- The curved wall that guides air round a fan wheel and down to its outlet.
- Datum: the wheel's axis at mid-width; x to the rear, y up, z along the axis.
- Wheel: 266 diameter, 300 wide, up to 1,250 rpm, turning air from the tongue at the lower front over the top to the rear.
- Side plates: outer faces at z ±180, 1.2 thick, with 16 mm rims turned inward that this wall is joined to.
- Outlet: open downward, ending at y -177; outer faces at x -66 and 224.
- A cutoff plate bolts to the front outlet wall inside: M6 at y -162, z 0 and ±130.
- Two 25 mm rubber pads from the motor's tensioner press on the rear wall near y 7, at z 76 and 166, with about 150 N together.
- The cabinet's front opening is 204 ahead of the axis.
- Damp, filtered outdoor air. 600 a year.

The passage should widen steadily so that the air's speed turns into pressure. A true spiral is awkward to roll and inspect, so I build it from tangent arcs with inside radii of 157, 180 and 210 mm. The gap to the wheel grows from about 15 mm at the tongue to 38 mm at the front, 69 mm on top and 90 mm at the rear.

The material is 1.2 mm galvanised sheet, laser-cut flat and rolled. At the tongue it turns down into the outlet over a 12 mm radius.

The wall is 356 mm wide, so each edge stops 0.8 mm short of the side plate's inner face and the plates' rims can slide in for spot welding. One tensioner pad presses where a rim lies behind the sheet; the other bears on the curved sheet alone.

Three 6.6 mm holes in the front outlet wall take the cutoff's bolts.

The part in CadQuery (millimetres):

```python
"""Scroll wrap."""

import cadquery as cq

SKIN, PLATE = 1.2, 2  # sheet for panels and for what carries the blower
CLEAR = {4: 4.5, 6: 6.6, 8: 9, 10: 11}  # ISO 273
DROP = 177
SCROLL_W = 360
BACK, THROAT = 224, -66  # walls of the outlet
SCROLL = [(BACK, -DROP), (BACK, 203), (-172, 203), (-172, -84), (THROAT, -133), (THROAT, -DROP)]
SCROLL_R = [210, 180, 157, 12]
CUTOFF_BOLT_Y = -162
CUTOFF_PITCH = 130

CUTOFF_BOLTS = [(CUTOFF_BOLT_Y, k * CUTOFF_PITCH) for k in (-1, 0, 1)]


def folded(t, points, radii=None):
    """Section of bent sheet: one face runs through points, the metal lies to their left. Inside radii are t unless given."""
    face = [cq.Vector(*p) for p in points]
    left = [cq.Vector(0, 0, 1).cross((b - a).normalized()) for a, b in zip(face, face[1:])]
    back = [p + (u + v) * (t / (1 + u.dot(v))) for p, u, v in zip(face, left[:1] + left, left + left[-1:])]
    section = cq.Sketch().polygon([*face, *back[::-1], face[0]])
    for p, q, u, v, r in zip(face[1:], back[1:], left, left[1:], radii or [t] * len(face)):
        outside, inside = (p, q) if u.cross(v).z > 0 else (q, p)
        for corner, radius in ((inside, r), (outside, r + t)):
            section.reset().vertices(cq.NearestToPointSelector(corner.toTuple())).fillet(radius)
    return section.reset()


wrap = (
    cq.Workplane("XY")
    .placeSketch(folded(SKIN, SCROLL, SCROLL_R))
    .extrude(SCROLL_W / 2 - PLATE, both=True)
)

bolt_holes = (
    cq.Workplane("YZ", origin=(THROAT, 0, 0))
    .pushPoints(CUTOFF_BOLTS)
    .circle(CLEAR[6] / 2)
    .extrude(8, both=True)
)

result = wrap.cut(bolt_holes)
```
